Between a servo motor and its gear barrel, a housing is needed that holds both on one axis and carries the input pinion's bearing. Measured from the motor's face, the motor brings a pilot 50 mm across and 3 mm long, and four M4 screws on a 70 mm circle at 45 degrees that reach 9 mm in. The pinion's 20 x 42 x 12 mm ball bearing starts at 10 mm and is kept by a standard 42 mm bore circlip; the coupling behind it is 25 mm across. The barrel's flange seats at 51 mm, with a 54 mm spigot reaching 19 mm back and four M3 screws on a 65 mm circle at 45 degrees, 6 mm deep. The load is the motor's reaction, 2.8 N m at most, and the overhanging weight of a 2.5 kg motor. Neighbouring tools limit it to a 66 mm square. Yearly need: 300.

With only 2.8 N m and a 2.5 kg motor to carry, aluminium is strong enough and keeps the tool light. The block is milled from 6061 bar to 60 mm square, which leaves 3 mm of wall beside the 54 mm bore and puts the screws in the thicker corners.

The bores step from the motor side: 50 mm for the pilot, then 36 mm around the coupling, 42 mm for the bearing and 54 mm for the barrel. The step from 36 to 42 mm is the bearing's shoulder, and a 44.5 mm groove directly ahead of the bearing takes the circlip. All three fitted bores are H7, and the bearing and pilot bores are held true to the barrel's bore.

Both spigot bores are 0.5 mm deeper than their spigots, so the outer faces seat first. The threads are blind, 10.5 mm deep for M4 and 7 mm for M3, which clears the screw ends.

The model, in build123d:

```python
"""Block."""

from math import cos, radians, sin
from build123d import *

FRAME, CORNERS_D = 60, 80
LEAD_IN = 0.5
PINION_BEARING = (20, 42, 12)
BORE_CLIP = (44.5, 1.75, 5.9, 4.1, 2.5, 7.1)
CLIP_PLAY = 0.1
MOTOR_PILOT_D = 50
MOTOR_PILOT_L = 3
MOTOR_BOLT_CIRCLE = 70
BLOCK_L, BARREL_D, BARREL_BOLT_CIRCLE = 51, 54, 65  # a straight key reaches the barrel's M3 screws through the larger screw holes in the flange at the barrel's far end
BARREL_SPIGOT_L, BLOCK_CHAMBER_D, BLOCK_SEAT_Z, RECESS_ROOM = 19, 36, 10, 0.5
MOTOR_THREAD, BARREL_THREAD = 10.5, 7
BARREL_X = BLOCK_L - BARREL_SPIGOT_L
BLOCK_OUTSIDE = [(CORNERS_D, 0), (CORNERS_D, BLOCK_L)]
BLOCK_INSIDE = [(MOTOR_PILOT_D, 0, LEAD_IN), (MOTOR_PILOT_D, MOTOR_PILOT_L + RECESS_ROOM), (BLOCK_CHAMBER_D, MOTOR_PILOT_L + RECESS_ROOM), (BLOCK_CHAMBER_D, BLOCK_SEAT_Z),
                (PINION_BEARING[1], BLOCK_SEAT_Z), (PINION_BEARING[1], BARREL_X - RECESS_ROOM, LEAD_IN), (BARREL_D, BARREL_X - RECESS_ROOM), (BARREL_D, BLOCK_L, LEAD_IN)]
BLOCK_GROOVE = (BORE_CLIP[0], BLOCK_SEAT_Z + PINION_BEARING[2], BORE_CLIP[1] + CLIP_PLAY)


def polar(radius, angle):
    return radius * cos(radians(angle)), radius * sin(radians(angle))


def on_circle(diameter, angles=(45, 135, 225, 315)):
    return [polar(diameter / 2, angle) for angle in angles]


def outline(outside, inside=None):
    """Half section as (radius, z, radius of the arc that ends there), with its square corners chamfered or rounded."""
    corners = outside + (inside or [(0, outside[0][1]), (0, outside[-1][1])])[::-1]
    spots, points = [Vector(c[0] / 2, c[1]) for c in corners], []
    for k, (corner, spot) in enumerate(zip(corners, spots)):
        edge = corner[2] if len(corner) > 2 else 0
        if edge:
            before, after = (spot + (other - spot).normalized() * abs(edge) for other in (spots[k - 1], spots[(k + 1) % len(spots)]))
            points += [(before.X, before.Y, 0), (after.X, after.Y, max(-edge, 0))]
        else:
            points.append((spot.X, spot.Y, 0))
    return points


def half_section(outside, inside=None):
    points = outline(outside, inside)
    with BuildSketch(Plane.XZ) as section:
        with BuildLine():
            for start, end in zip(points, points[1:] + points[:1]):
                if end[2]:
                    RadiusArc(start[:2], end[:2], end[2])
                else:
                    Line(start[:2], end[:2])
        make_face()
    return section.sketch


def groove_section(groove, open_to):
    floor, start, width = groove
    with BuildSketch(Plane.XZ) as section:
        with Locations(((floor + open_to) / 4, start + width / 2)):
            Rectangle(abs(floor - open_to) / 2, width)
    return section.sketch


def square_outline(side=FRAME, corners=CORNERS_D):
    with BuildSketch() as square:
        Rectangle(side, side)
        Circle(corners / 2, mode=Mode.INTERSECT)
    return square.sketch


def bores(spots, diameter, z):
    with BuildSketch(Plane.XY.offset(z)) as circles:
        with Locations(*spots):
            Circle(diameter / 2)
    return circles.sketch


with BuildPart() as block:
    revolve(half_section(BLOCK_OUTSIDE, BLOCK_INSIDE), Axis.Z)
    extrude(square_outline(corners=2 * FRAME), BLOCK_L, mode=Mode.INTERSECT)
    revolve(groove_section(BLOCK_GROOVE, BLOCK_CHAMBER_D), Axis.Z, mode=Mode.SUBTRACT)
    extrude(bores(on_circle(MOTOR_BOLT_CIRCLE), 4, 0), MOTOR_THREAD, mode=Mode.SUBTRACT)
    extrude(bores(on_circle(BARREL_BOLT_CIRCLE), 3, BLOCK_L), -BARREL_THREAD, mode=Mode.SUBTRACT)

result = block.part
```
